Some vans have lifting points far above the lift's arms. The mechanic then puts an extension between arm and pad by hand. This one adds 127 mm.

The arm has a vertical round socket of 35 mm bore, with a flat face round its mouth and a free depth of more than 70 mm. The pad, or another extension, has a 34.6 mm stem, 24 mm long, with a flat shoulder above it; it must drop into the top of this part. Between jobs the extension stands in a rack with 36 mm holes, 56 mm apart and 25 mm deep.

It carries 16.7 kN straight down. It is lifted in and out with greasy gloves, dropped on concrete, and left wet. Each lift has eight, so 4,800 a year.

It must stack, so it has a stem below and a socket above. The stem is 34.6 mm across and 24 mm long: 0.4 mm of play in the arm and 1.4 mm in the rack. The socket is 35 mm across and 25 mm deep, 1 mm deeper than a stem, so the load always passes through the shoulders.

The body is 50 mm in diameter, which leaves 6 mm between neighbours in the rack. The ring round the socket carries 16.7 kN on about 850 mm², only 20 MPa; handling and drops matter more than strength.

At this volume I turn it from 50 mm bright C45 bar and leave the outside as drawn. Only the stem, socket and chamfers are cut. Zinc plating suits a part that is handled and wet, where paint would chip. It weighs about 1.9 kg.

CAD program (CadQuery, mm):

```python
"""Long adapter."""

import cadquery as cq

ADAPTER_D, ADAPTERS, SOCKET_D, STEM_D, STEM_L = 50, (127, 38, 64), 35, 34.6, 24


def half_section(*steps):
    """The half section of a turned piece, from (diameter, z) points."""
    return cq.Workplane("XZ").polyline([(d / 2, z) for d, z in steps]).close()


length = ADAPTERS[0]

result = half_section(
    (0, -STEM_L), (STEM_D - 3, -STEM_L), (STEM_D, 1.5 - STEM_L), (STEM_D, 0), (ADAPTER_D - 2, 0), (ADAPTER_D, 1),
    (ADAPTER_D, length - 1), (ADAPTER_D - 2, length), (SOCKET_D, length), (SOCKET_D, length - STEM_L - 1),
    (0, length - STEM_L - 1),
).revolve(360, (0, 0, 0), (0, 1, 0))
```
